The wheel takes the drive from a motor's pinion to a drone's rotor shaft, and passes the rotor's lift into a bearing.

Datum: lower face of the lower bearing, on the shaft's axis; depths run downward.

- Pinion: 11 teeth, module 0.3, 20°, profile shift +0.3, centres 13.65 mm; it spans depths 1.8 to 5.8 mm. Ratio 80:11.
- Shaft: 2 mm, with a knurled foot that ends at depth 7 mm.
- Bearing: inner ring 3.0 mm outside, outer ring from 3.1 mm.
- The wheel is set 0.35 mm clear of the bearing and may sink 0.05 mm further at rest; thrust lifts it into contact.
- The motor's holder reaches down to depth 1.2 mm over part of the wheel. Ribs below start at depth 8.5 mm.
- Load at full power: 20 mN m and 1.3 N lift at 4,170 rpm. Greased, 0 to 40 °C.
- It must run true and light.
- 400,000 a year.

Tooth force is 20 mN m / 12 mm = 1.7 N, so a 2.4 mm face is ample: roughly 1.7 / (2.4 x 0.3 x 0.4) = 6 MPa. Acetal suits small greased teeth. The profile shift is -0.3, the opposite of the pinion's, which keeps the standard centres.

The face lies between depths 2.6 and 5.0 mm. When the rotor lifts 0.35 mm it stays wholly on the pinion, and still clears the motor's holder by 1.05 mm.

A 1 mm web with six holes joins rim and hub, which saves weight and keeps the walls even. The hub's nose is 3 mm across, so it touches the bearing's inner ring and not the outer one.

The bore is 1.94 mm for a press on the knurl, 6.65 mm deep. Its closed end stops the shaft, and gives a place for a gate on the axis, so the rim fills evenly.

The part in CadQuery (millimetres):

```python
"""Main gear. Rim, pierced web and hub. The hub's nose carries the thrust into the lower bearing; its closed end stops the shaft and takes the gate.
z runs up, and the brief's datum lies at z = 14.5: a depth is 14.5 - z."""

import math
import cadquery as cq

WALL = 1.0
DRAFT = 0.8  # degrees, on the rim's inside and the hub; teeth, web holes, nose and bore are straight
LEAN = math.tan(math.radians(DRAFT))
PLAY = 0.1  # between mouldings that lie against each other
LEAD_IN = 0.4
MODULE = 0.3
GEAR_TEETH = 80
SHIFT = 0.3
BACKLASH = 0.04
MOTOR_Z = 14.5
TUBE_TOP_Z = 43
SHAFT_D = 2
SHAFT_Z = 7.5
END_PLAY, HUB_NOSE_Z = 0.4, TUBE_TOP_Z + PLAY / 2  # at rest the rotor hangs from the propeller's hub, on the upper bearing; thrust lifts it until the wheel's nose bears
GEAR_NOSE_Z = HUB_NOSE_Z - END_PLAY - (TUBE_TOP_Z - MOTOR_Z)
GEAR_Z = 9.5
GEAR_WIDTH = 2.4


def polar(radius, angle):
    return (radius * math.cos(math.radians(angle)), radius * math.sin(math.radians(angle)))


def turned(*points):
    """A round about the z axis, from its (radius, z) profile."""
    return cq.Workplane("XZ").polyline(points).close().revolve(360, (0, 0), (0, 1))


def gear_outline(plane, teeth, shift, thinner):
    """Involute teeth of 20 degrees, each flank one arc, with a tooth on +x."""
    pitch, alpha = MODULE * teeth / 2, math.radians(20)
    base, tip, root = pitch * math.cos(alpha), pitch + MODULE * (1 + shift), pitch - MODULE * (1.25 - shift)
    involute = lambda angle: math.tan(angle) - angle
    half = lambda r: math.degrees((MODULE * (math.pi / 2 + 2 * shift * math.tan(alpha)) - thinner) / (2 * pitch) + involute(alpha) - involute(math.acos(base / r)))
    outline = plane
    for k in range(teeth):
        middle = 360 * k / teeth
        rise, fall = ([polar(r, middle + side * half(r)) for r in (root, (root + tip) / 2, tip)] for side in (-1, 1))
        outline = outline.lineTo(*rise[0]) if k else outline.moveTo(*rise[0])
        outline = outline.threePointArc(rise[1], rise[2]).lineTo(*fall[2]).threePointArc(fall[1], fall[0])
    return outline.close()


rim, middle = MODULE * GEAR_TEETH / 2 - 1.7, GEAR_Z + GEAR_WIDTH / 2
gear_plane = cq.Workplane("XY", origin=(0, 0, GEAR_Z))
wheel = gear_outline(gear_plane, GEAR_TEETH, -SHIFT, BACKLASH).extrude(GEAR_WIDTH)

web_z = middle - WALL / 2
recess = turned((0, GEAR_Z), (rim, GEAR_Z), (rim - (web_z - GEAR_Z) * LEAN, web_z), (0, web_z))
wheel = wheel.cut(recess).cut(recess.mirror("XY", (0, 0, middle)))

hub_bottom, hub_top = SHAFT_Z - WALL, GEAR_NOSE_Z - 0.65
hub = turned(
    (0, hub_bottom),
    (2.4 - (middle - hub_bottom) * LEAN, hub_bottom),
    (2.4, middle),
    (2.4 - (hub_top - middle) * LEAN, hub_top),
    (1.5, hub_top),
    (1.5, GEAR_NOSE_Z),
    (0, GEAR_NOSE_Z),
)
web_holes = gear_plane.polarArray(6.4, 0, 360, 6).circle(2.3).extrude(GEAR_WIDTH)

bore = cq.Workplane("XY", origin=(0, 0, SHAFT_Z)).circle(SHAFT_D / 2 - 0.03).extrude(GEAR_NOSE_Z - SHAFT_Z)
mouth = SHAFT_D / 2 + 0.12
lead_in = turned(
    (0, GEAR_NOSE_Z - LEAD_IN),
    (mouth - LEAD_IN * 0.6, GEAR_NOSE_Z - LEAD_IN),
    (mouth, GEAR_NOSE_Z),
    (0, GEAR_NOSE_Z),
)

result = wheel.union(hub).cut(web_holes).cut(bore).cut(lead_in)
```
